One burner of a gas hob, 1.75 kW at 20 mbar, gets its gas from a tap at the front. Taking the tap's port mouth as the origin, facing back along +y, the burner's port mouth is at (-138.5, 279, -12.9) and faces right along +x; both ports take a 6 mm tube 17.5 mm deep in a 6.1 mm socket and grip it with an olive and a 17 mm long nut that must slide back along the tube. Another 6 mm tube crosses the way at y = 51, its axis 8.9 mm lower, the casing's floor is 29.5 mm below the origin and the sheet above it is 14.6 mm up. The yearly need is 50,000.

The ports ask for a 6 mm outside. With a 1 mm wall the bore is 4 mm, and 1.75 kW, about 0.046 litres a second, flows at 3.7 m/s, which costs little of the 20 mbar.

I choose aluminium 3003-H14: it bends easily, and the olive bites into it.

Two bends are enough. The tube leaves the tap level and straight until about y = 136, so it passes over the crossing tube with 2.9 mm between them. It then slopes diagonally down to the burner port's height and turns left into the port. Over 40 mm of straight tube remain outside that port, so the 17 mm nut can slide back during assembly.

Both bends have an 18 mm radius, three diameters, and one CNC bender tool makes them. The cut length is about 390 mm.

The part in CadQuery (millimetres):

```python
"""Rear left tube. The origin is on the tap's axis, at the height of the gas rail's axis; the tap's port mouth is at (0, 39, 18.5)."""

import cadquery as cq

TRAY_Z, TRAY_T = 27, 0.6  # underside and thickness of the tray
FLOOR_Z = TRAY_Z + TRAY_T
WORKTOP_Z = TRAY_Z + 42
SKIRT = 9
RIM_Z = WORKTOP_Z + SKIRT
WELL = 5.5
WELL_Z = RIM_Z - WELL
TOP_T = 0.8
KNOB_X, KNOB_Y = 34.5, -200
SEMI = dict(rise=8, bore=32)
BURNER_X, REAR_Y = 139, 118
CUP_H = 44
CUP_PORT_Z = 8.5
CUP_PORT_OUT = 19
RAIL_D = 16
BRACKET_T = 3
RAIL_Z = FLOOR_Z + BRACKET_T + RAIL_D / 2
TAP_MOUTH = 39
OUTLET_Z = 18.5
TUBE_D, TUBE_WALL, TUBE_R, TUBE_IN = 6, 1, 18, 17.5
TUBE_TURNS = (-20, [(-50, REAR_Y)])  # y of the first bend; later corners
CUP = cq.Vector(-BURNER_X, REAR_Y, WELL_Z + SEMI["rise"] - TOP_T - CUP_H)
TAP = cq.Vector(KNOB_X, KNOB_Y, RAIL_Z)


def feed_path():
    """Corners of the tube from the tap to its cup, measured from that tap."""
    start = TAP + cq.Vector(0, TAP_MOUTH - TUBE_IN, OUTLET_Z)
    end = CUP + cq.Vector(SEMI["bore"] / 2 + CUP_PORT_OUT - TUBE_IN, 0, CUP_PORT_Z)
    first_y, corners = TUBE_TURNS
    points = [start, cq.Vector(start.x, first_y, start.z), *[cq.Vector(x, y, end.z) for x, y in corners], end]
    return [p - TAP for p in points]


points = feed_path()
radius = TUBE_R
d = TUBE_D
wall = TUBE_WALL

path = cq.Wire.makePolygon(points).fillet(radius)

tube = (
    cq.Workplane("ZX", origin=points[0].toTuple())
    .circle(d / 2)
    .circle(d / 2 - wall)
    .sweep(cq.Workplane(obj=path))
)

result = tube
```
